Design the piston body of a double-acting air cylinder with a 32 mm bore, which pushes with 643 N at 8 bar. Measured backwards from the face on which a 3 mm clamping disc lands, the rod's M8 stud enters 12 mm and the cylinder's rear cap stands at 23 mm, of which up to 1.3 mm is used when the end cushion is squeezed. Behind the disc the piston carries a brittle ring magnet, 28 x 18 x 5, inside a plastic wear ring, 31.8 x 28.1 x 5, and further back two lip seals, 32 x 24 x 3.5, one for each direction; the air is at 0 to 60 °C, and the yearly need is 1,500.

The load is small and the part moves, so 6061-T6 is turned from bar, with grooves, spigot and thread in one chucking.

It is 21 mm long, which leaves 2 mm to the rear cap and 0.7 mm with the cushion squeezed. The body is 31.4 mm across, smaller than the 31.8 mm wear ring, so plastic touches the bore before aluminium does.

A spigot of 17.9 mm centres the magnet. At 5.2 mm it is 0.2 mm longer than the magnet, so the disc clamps on aluminium and never on the brittle ring. The wear ring gets the same end play.

Two grooves, 4 mm wide with a 24 mm floor, hold the seals with a 2 mm web between them. The M8 thread is blind, 14 mm deep, so no air can leak along the stud from one chamber to the other.

CAD program (build123d, mm):

```python
"""Piston. Its rear end is z = 0; the disc lands on the face at z = 21, from which the brief measures toward -z."""

import math
from collections import namedtuple
from build123d import *

Thread = namedtuple("Thread", "d pitch drill clear")
M8 = Thread(8, 1.25, 6.8, 8.1)
RUN_OUT = 2  # pitches of drilled hole under a blind thread
POINT = 140  # of the drills
LEAD_IN = 0.3  # chamfer on holes and edges
BORE = 32
PISTON_D, PISTON_L, PISTON_THREAD = 31.4, 21, 14
SEAL_GROOVES, SEAL_GROOVE_W, SEAL_GROOVE_D = (2, 8), 4, 24
SPIGOT_D, SPIGOT_L = 17.9, 5.2
LOW = (Align.MIN, Align.MIN)


class Bore(BasePartObject):
    """A hole down -z in steps of (diameter, depth), with a chamfered mouth; it ends flat or in the drill's point."""

    def __init__(self, *steps, mouth=LEAD_IN, point=None):
        outline, z = [(0, 0), (steps[0][0] / 2 + mouth, 0)], -mouth
        for d, depth in steps:
            outline += [(d / 2, z), (d / 2, -depth)]
            z = -depth
        outline.append((0, z - (steps[-1][0] / 2 / math.tan(math.radians(point / 2)) if point else 0)))
        with BuildPart() as tool:
            with BuildSketch(Plane.XZ):
                Polygon(*dict.fromkeys(outline), align=None)
            revolve(axis=Axis.Z)
        super().__init__(tool.part, mode=Mode.SUBTRACT)


class Tapped(Bore):
    """A blind thread, with the drilled hole under it."""

    def __init__(self, thread, depth, mouth=LEAD_IN):
        super().__init__((thread.d, depth), (thread.drill, depth + RUN_OUT * thread.pitch), mouth=mouth, point=POINT)


def grooves(starts, width, floor_d):
    """Ring grooves from the outside, as a section to revolve about z."""
    with BuildSketch(Plane.XZ) as section:
        with Locations(*[(floor_d / 2, z) for z in starts]):
            Rectangle(BORE, width, align=LOW)
    return section.sketch


r, spigot, step = PISTON_D / 2, SPIGOT_D / 2, PISTON_L - SPIGOT_L
with BuildPart() as piston:
    with BuildSketch(Plane.XZ):
        Polygon((0, 0), (r - LEAD_IN, 0), (r, LEAD_IN), (r, step - LEAD_IN), (r - LEAD_IN, step), (spigot, step),
                (spigot, PISTON_L - LEAD_IN), (spigot - LEAD_IN, PISTON_L), (0, PISTON_L), align=None)
    revolve(axis=Axis.Z)
    revolve(grooves(SEAL_GROOVES, SEAL_GROOVE_W, SEAL_GROOVE_D).faces(), axis=Axis.Z, mode=Mode.SUBTRACT)
    with Locations((0, 0, PISTON_L)):
        Tapped(M8, PISTON_THREAD)

result = piston.part
```
